A vehicle's front bumper beam, 20 mm thick, slides back 12 mm on two guides set 220 mm apart, and a blow on one corner must let it swing about 3° without jamming. This part links one guide to the beam: it stands in an upright slot, 15 mm across the vehicle by 14 mm along it, while the guide is a horizontal 10 mm shank at the beam's mid-height that ends 5 mm behind the slot's centre in an M8 thread 13 mm long. A 12.5 mm bore from the beam's back lets the guide in with room to swing, and runs on 4 mm past the slot, so the thread's tip, 1 mm beyond the slot, stays clear. The part also keeps the beam from dropping, holds it back against a spring of about 9 N at rest, and is needed 100 times a year; a frontal blow passes from the beam straight to a fixed stop.

If the guide were screwed straight to the beam, a corner blow would jam it. An upright round pin lets the beam turn instead.

The pin is 13.8 mm across, so it has 0.2 mm of play along the vehicle and can slide 0.6 mm each way across it. It is 20 mm long, as the beam is thick. An 18 mm head, 2 mm thick, lies underneath and carries the beam.

The guide's shoulder needs a square seat. A flat, 12 mm high and 5 mm behind the axis, gives it one, and an M8 thread runs from there right through, with 11.9 mm of engagement. The tightened guide also stops the pin from falling out.

I turn it from 303 stainless, which cuts freely and doesn't rust near the floor; the flat is milled and the thread tapped afterwards. A 0.5 mm chamfer at the top helps it into the slot.

The part in FreeCAD (millimetres):

```python
"""Bumper pin. The beam lies on its head; the guide's shoulder seats on its flat."""

import FreeCAD as App
import Part
from FreeCAD import Vector

LEAD_IN = 0.5
BEAM_T = 20
GUIDE_D = 10
SWING_D = 14
SWING_PLAY = 0.2
SWING_FLAT = 5


def barrel(d, z0, z1):
    return Part.makeCylinder(d / 2, z1 - z0, Vector(0, 0, z0))


def lead_in(piece, *circles, size=LEAD_IN):
    """Chamfers the circles (diameter, height)."""
    edges = [
        e for e in piece.Edges
        if isinstance(e.Curve, Part.Circle)
        and any(abs(2 * e.Curve.Radius - d) < 1e-3 and abs(e.Curve.Center.z - z) < 1e-3 for d, z in circles)
    ]
    return piece.makeChamfer(size, edges)


d, half = SWING_D - SWING_PLAY, BEAM_T / 2
pin = barrel(SWING_D + 4, -half - 2, -half).fuse(barrel(d, -half, half)).removeSplitter()
pin = lead_in(pin, (d, half))

flat_w = GUIDE_D + 2
pin = pin.cut(Part.makeBox(2 * d, d - SWING_FLAT, flat_w, Vector(-d, -d, -flat_w / 2)))
pin = pin.cut(Part.makeCylinder(8 / 2, d, Vector(0, -SWING_FLAT, 0), Vector(0, 1, 0)))

result = pin.removeSplitter()
Part.show(result)
```
